Base frame of a pool robot. It carries everything and closes the suction room's floor and ends. Datum: machine centre on the pool floor; x along the rollers, z up.

- Rollers: radius 46 at y ±150, z 46.
- Side plates: at x ±157, 3.5 screws at (y, z) (±80, 24), (±149, 135); 100 N lift each.
- Motor box, 3.7 kg: 9 mm feet at (±95, ±33), z 15; 3.5 screws from below, heads 6.6 across and 2.9 high.
- Baskets: stand at z 32 over 250 × 16 inlets, y ±80; inner wall y 62, outer wall y 127 from z 108 up, ends x ±145.
- Shell: screws at (±80, ±150.5), z 141; its roof arc has radius 560, crown 211, 2.5 thick. Inside it measures 364 × 337 at z 124, corner radius 33.5.
- Lid buttons: 6.2 × 3.4 snap stems at x 0, z 158, gripping 2.7 at y ±141.
- Lid lifters: 4 mm pins at (32, 151) and (−32, −151), down to z 151; 10 mm springs seat at z 159.6.
- Drain flaps: 42 across, 4 mm pegs gripping 3, at (±52, 0).

Nothing below z 10. Chlorinated water, sun. 20,000 yearly.

So many mounting points in fixed relation call for one moulding. I choose injection-moulded ASA, which stands sun and pool water.

The floor is 3 mm thick with its underside at z 12; most other walls are 2.5. On a flat underside the heads of the motor box's screws would reach z 9.1, 0.9 below the limit. So each of these four holes has a recess 8 across and 1.2 deep from below, which lifts the heads to z 10.3 and leaves 1.8 of floor. Over each roller the wall follows a 52 mm radius, 6 clear of the roller. It then steps up to a shelf that carries the shell's posts.

Collars rise from the floor to z 32 round the inlets. They seat the baskets and put the joint above the floor. Ramps and upright guides bring each basket to its place.

The end walls start 3.4 thick and draft to about 2.7 at the button stems, which is the snap's grip. Gussets at x ±18 stiffen the wall on both sides of the stem. Hollow posts guide the lifter pins and seat their springs.

Each drain is four openings round the flap's peg, so the flap lies on spokes. Slides form the side screw holes and stem openings.

The model, in build123d:

```python
"""Chassis."""

import math
from build123d import *

WALL, THICK, DRAFT, RIB = 2.5, 3, 0.7, 1.8
PILOT = 2.7
CLEAR = 3.9
BOSS_D = 8
AXLE_Y = 150
AXLE_Z = 46
SHELL_ROWS = [(78, 189, 172.5, 40, 4, 1), (124, 184.5, 171, 36, 4, 3), (170, 176, 168, 33, 4, 8), (216, 167.5, 161, 32, 4, 15)]
RIM_Z = 211
CROWN_R = 560
SHELL_POSTS = [(sx * 80, sy * 150.5) for sx in (-1, 1) for sy in (-1, 1)]
POST_Z = 141
TONGUE_Z = 172.5
BUTTON_BACK = 160
STEM_Z = 158
STEM_W = 6.2
STEM_T = 3.4
SPRING_D = 10
SPRING_FOOT = 142.6
SPRING_L = BUTTON_BACK - SPRING_FOOT
LIFTER_AT = (32, 151)
LIFTER_D = 4
LIFTER_SPARE = 1
LIFTER_FOOT = 152
COLLAR_Z = 177
SIDE_X, FLOOR_Z, FLOOR_Y, HOOD_R, WELL_Y, SHELF_Z = 157, 12, 95.5, 52, 141, 128
INLET_Y, INLET_L, INLET_W, INLET_Z = 80, 250, 16, 32
DRAIN_X = 52
DRAIN_D = 34
DRAIN_PEG = 4
END_Y, END_T, GUSSET_X = 141.2, 3.4, 18
SIDE_SCREWS = [(-80, 24), (80, 24), (-149, 135), (149, 135)]
RUN = 0.3
BOX_FEET = [(sx * 95, sy * 33) for sx in (-1, 1) for sy in (-1, 1)]
RECESS_D, RECESS_DEPTH = 8, 1.2  # keeps the heads of the box's screws above z 10
BASKET_X = 145
BASKET_IN = 62


def lean(height, draft=DRAFT):
    return abs(height) * math.tan(math.radians(draft))


def polar(radius, degrees):
    return radius * math.cos(math.radians(degrees)), radius * math.sin(math.radians(degrees))


def cone(d, start, end, draft=DRAFT, at=(0, 0)):
    plane, height = Plane((*at, start), x_dir=(1, 0, 0), z_dir=(0, 0, end - start)), abs(end - start)
    return Solid.make_cone(d / 2, d / 2 - lean(height, draft), height, plane) if draft else Solid.make_cylinder(d / 2, height, plane)


def pin(d, start, end, at=(0, 0)):
    return cone(d, start, end, 0, at)


def pilot(d, start, end):
    """A drafted hole for a thread-forming screw, of this size half way down."""
    return cone(d + lean(end - start), start, end)


def cross_pin(d, start, end):
    way = Vector(end) - Vector(start)
    return Solid.make_cylinder(d / 2, way.length, Plane(start, z_dir=way))


def prism(sketch, start, end, draft=DRAFT):
    with BuildPart() as body:
        extrude(sketch, abs(end - start), taper=draft)
        if end < start:
            mirror(about=Plane.XY, mode=Mode.REPLACE)
    return body.part.moved(Pos(0, 0, start))


def slab(length, width, start, end, at=(0, 0), r=0, draft=DRAFT):
    with BuildSketch() as outline:
        with Locations(at):
            RectangleRounded(length, width, r) if r else Rectangle(length, width)
    return prism(outline.sketch, start, end, draft)


def sector(inner, outer, middle, half):
    with BuildSketch() as fan:
        Circle(outer)
        Circle(inner, mode=Mode.SUBTRACT)
        Polygon((0, 0), *[polar(2 * outer, middle + half * k / 2) for k in range(-2, 3)], align=None, mode=Mode.INTERSECT)
    return fan.sketch


def cut(*tools):
    add(list(tools), mode=Mode.SUBTRACT)


def keep(tool):
    add(tool, mode=Mode.INTERSECT)


def plan(a, b, r, bow_x, bow_y, inset=0, z=0):
    """A rectangle with bowed sides and round corners."""
    a, b = a - inset, b - inset
    x, y = a - bow_x, b - bow_y
    with BuildSketch(Plane.XY.offset(z)) as outline:
        with BuildLine():
            ThreePointArc((x, -y), (a, 0), (x, y))
            ThreePointArc((x, y), (0, b), (-x, y))
            ThreePointArc((-x, y), (-a, 0), (-x, -y))
            ThreePointArc((-x, -y), (0, -b), (x, -y))
        make_face()
        fillet(outline.vertices(), r - inset)
    return outline.sketch


def crown(top):
    """All that lies under the arc of the shell's roof, lowered or raised to this height."""
    return Solid.make_cylinder(CROWN_R + top - RIM_Z, 520, Plane((-260, 0, RIM_Z - CROWN_R), x_dir=(0, 0, -1), z_dir=(1, 0, 0)))


def under(body, top):
    with BuildPart() as trimmed:
        add(body)
        keep(crown(top))
    return trimmed.part


TURNS = [Location(), Rot(0, 0, 180)]
REARWARD = Plane((0, 0, 0), x_dir=(-1, 0, 0), z_dir=(0, 1, 0)).location


def chassis_room(inset, top):
    """All that lies above the chassis' underside, or above a face so far inside it."""
    r, floor, shelf = HOOD_R + inset, FLOOR_Z + inset * THICK / WALL, SHELF_Z + inset
    on_hood = lambda degrees: (AXLE_Y + polar(r, degrees)[0], AXLE_Z + polar(r, degrees)[1])
    well = on_hood(math.degrees(math.acos((WELL_Y - inset - AXLE_Y) / r)))
    with BuildPart() as room:
        with BuildSketch(Plane.YZ) as section:
            with BuildLine():
                Polyline((0, top), (0, floor), (FLOOR_Y - inset, floor), on_hood(176))
                ThreePointArc(on_hood(176), on_hood(140), well)
                Polyline(well, (WELL_Y + 1 - inset, shelf), (230, shelf), (230, top), (0, top))
            make_face()
            corners = section.vertices().filter_by(lambda v: v.X > 1 and (v.Y < floor + 1 or abs(v.Y - well[1]) < 0.1))
            fillet(corners, 4.5 - inset)
            mirror(about=Plane.YZ)
        extrude(amount=230, both=True)
    return room.part


def chassis_pilots(side, reach):
    return [cross_pin(PILOT, (side * (SIDE_X - 11.5), y, z), (side * reach, y, z)) for y, z in SIDE_SCREWS]


def stem_bore(side, reach):
    return slab(STEM_W + RUN, STEM_T + 0.5, side * (END_Y - END_T), side * reach, (0, STEM_Z), draft=0).moved(REARWARD)


def lifter_hollow():
    return cone(6.5, SHELF_Z, LIFTER_FOOT - LIFTER_SPARE - WALL, at=LIFTER_AT)


def inlet(side):
    return slab(INLET_L + 0.4, INLET_W + 0.4, FLOOR_Z, INLET_Z, (0, side * INLET_Y), 2)


floor, shelf, seat = FLOOR_Z + THICK, SHELF_Z + WALL, COLLAR_Z - SPRING_L
with BuildPart() as ramp:  # leads a basket's inner side to its place
    add(slab(2.4, 11.6, floor, 62, (0, BASKET_IN - 6.2)))
    split(bisect_by=Plane((0, BASKET_IN - 0.8, INLET_Z + 8), z_dir=(0, *polar(1, 22))), keep=Keep.BOTTOM)
with BuildPart() as chassis:
    add(chassis_room(0, shelf))
    cut(chassis_room(WALL, shelf + 1))
    keep(prism(plan(*SHELL_ROWS[1][1:], WALL + 1.6), 0, shelf, 0))
    for side in (-1, 1):
        add(slab(INLET_L + 2 * WALL, INLET_W + 2 * WALL, floor, INLET_Z, (0, side * INLET_Y), 4.5))
        cut(inlet(side))
        add(under(slab(2 * SIDE_X + 10, END_T, shelf, RIM_Z, (0, side * END_Y)), RIM_Z - WALL))
        add([slab(WALL, 14, shelf, TONGUE_Z - 4, (x, side * (END_Y + 7))) for x in (-GUSSET_X, GUSSET_X)])
        add([slab(2, 12, AXLE_Z + 44, shelf, (x * (BASKET_X - 2.5), side * (WELL_Y - 7.5))) & chassis_room(1, shelf + 1) for x in (-1, 1)])  # guide the basket
        add(slab(2 * SIDE_X - 30, RIB, floor, floor + 4, (0, side * 20)))
        with Locations((side * DRAIN_X, 0)):
            cut(*[prism(sector(6, DRAIN_D / 2, 45 + 90 * i, 35), FLOOR_Z, floor, 0) for i in range(4)], pin(DRAIN_PEG, FLOOR_Z, floor))
        for y, z in SIDE_SCREWS:
            foot = floor if z < shelf else shelf
            add(slab(20, BOSS_D, foot, z + 4, (side * (SIDE_X - 3), y)))
            if z < shelf:
                cut(slab(20, BOSS_D - 4.5, FLOOR_Z, z - 4, (side * (SIDE_X - 0.5), y)))
        cut(stem_bore(side, END_Y + END_T), *chassis_pilots(side, SIDE_X + 1))
    for turn in TURNS:
        add([ramp.part.moved(turn * Pos(x, 0)) for x in (-100, 100)])
        add([post.moved(turn) for post in (cone(SPRING_D + 1.5, shelf, seat, at=LIFTER_AT), cone(SPRING_D - 2.2, seat, seat + 3, 5, LIFTER_AT))])
        add(slab(WALL, 6, shelf, seat, (LIFTER_AT[0], END_Y + 3)).moved(turn))
        cut(lifter_hollow().moved(turn), cone(LIFTER_D + 2 * RUN, seat + 3, LIFTER_FOOT - LIFTER_SPARE, at=LIFTER_AT).moved(turn))
    with Locations(*SHELL_POSTS):
        add(cone(BOSS_D, shelf, POST_Z))
        cut(pilot(PILOT, POST_Z, SHELF_Z))
    with Locations(*BOX_FEET):
        add(cone(14, floor, floor + 3))
        cut(cone(10, floor + 3, floor), pin(CLEAR + 0.6, FLOOR_Z, floor), cone(RECESS_D, FLOOR_Z, FLOOR_Z + RECESS_DEPTH))
    keep(slab(2 * SIDE_X, 400, 0, RIM_Z, draft=0))

result = chassis.part
```
